- A one-litre glass beaker must stand raised in a water bath, so that warm water also passes beneath it.
- Datum: upper face of the bath's acrylic floor, on the beaker's axis.
- The beaker's underside belongs at z = 36. It is flat over 81 mm.
- The floor can have a round locating seat, 1 mm deep, cut to suit this part.
- The beaker is kept upright higher up by a close hole in the bath's cover.
- Load: 10 N, a filled beaker in a drained bath.
- Water at 37 °C rises and falls past the part at each filling and draining. No air may stay shut in under the glass, and the part should not hide the beaker.
- Fixed for good; 160 a year.

The load is only 10 N and the cover keeps the beaker from tipping, so the support can be narrow. A short piece of clear acrylic tube, 40 mm outside with a 3 mm wall, stands well inside the beaker's flat and leaves most of its underside open to the water. It cements to the acrylic floor.

The length is 37 mm: 1 mm sinks into the seat, which centres it, and 36 mm remain.

Closed by floor and glass, a plain tube would trap air when the bath fills and water when it drains. A hole and a slot through one wall, both 6 mm wide, let them pass. The hole, 7 mm from the bottom, lets water in, and out again down to the last 3 mm. The slot lets air out. It runs 10 mm down from the tube's top edge, because a round hole 7 mm from the top would end 4 mm below the glass and keep a layer of air that thick, where the brief allows none.

The tube is faced and parted off on a lathe, so its ends are square and the beaker stands level. The outer edges have a 0.3 mm chamfer.

The part in build123d (millimetres):

```python
"""Pedestal; z = 0 is its foot, 1 mm below the upper face of the bath's floor."""

from build123d import *

LEAD_IN, EDGE = 0.5, 0.3  # chamfers
PEDESTAL_D = 40
PEDESTAL_WALL = 3
PEDESTAL_H = 37
PEDESTAL_HOLE = 6
PEDESTAL_HOLE_Z = 7  # lets water in
PEDESTAL_SLOT = 10  # depth of the slot, as wide as the hole: open at the top edge, it lets air out right up to the glass
HIGH = (Align.CENTER, Align.CENTER, Align.MAX)
TO_REAR = Rot(-90, 0, 0)


def half_section(points):
    """The (radius, z) outline of a round piece, ready to revolve."""
    with BuildSketch(Plane.XZ) as section:
        Polygon(*points, align=None)
    return section.sketch


def bored(d, depth, lead=LEAD_IN):
    """A flat-bottomed bore with a lead-in, at the current locations."""
    Cylinder(d / 2, depth, align=HIGH, mode=Mode.SUBTRACT)
    if lead:
        Cone(d / 2, d / 2 + lead, lead, align=HIGH, mode=Mode.SUBTRACT)


def tube_section(d, bore, length):
    return half_section([(bore / 2, 0), (d / 2, 0), (d / 2, length), (bore / 2, length)])


with BuildPart() as pedestal:
    revolve(tube_section(PEDESTAL_D, PEDESTAL_D - 2 * PEDESTAL_WALL, PEDESTAL_H), Axis.Z)
    chamfer(pedestal.edges().filter_by(GeomType.CIRCLE).group_by(SortBy.RADIUS)[-1], EDGE)
    with Locations(Pos(0, PEDESTAL_D / 2, PEDESTAL_HOLE_Z) * TO_REAR):
        bored(PEDESTAL_HOLE, PEDESTAL_D / 2, 0)
    with BuildSketch(Plane.XZ):  # the upper half of this outline lies above the tube
        with Locations((0, PEDESTAL_H)):
            SlotOverall(2 * PEDESTAL_SLOT, PEDESTAL_HOLE, rotation=90)
    extrude(amount=-PEDESTAL_D / 2, mode=Mode.SUBTRACT)

result = pedestal.part
```
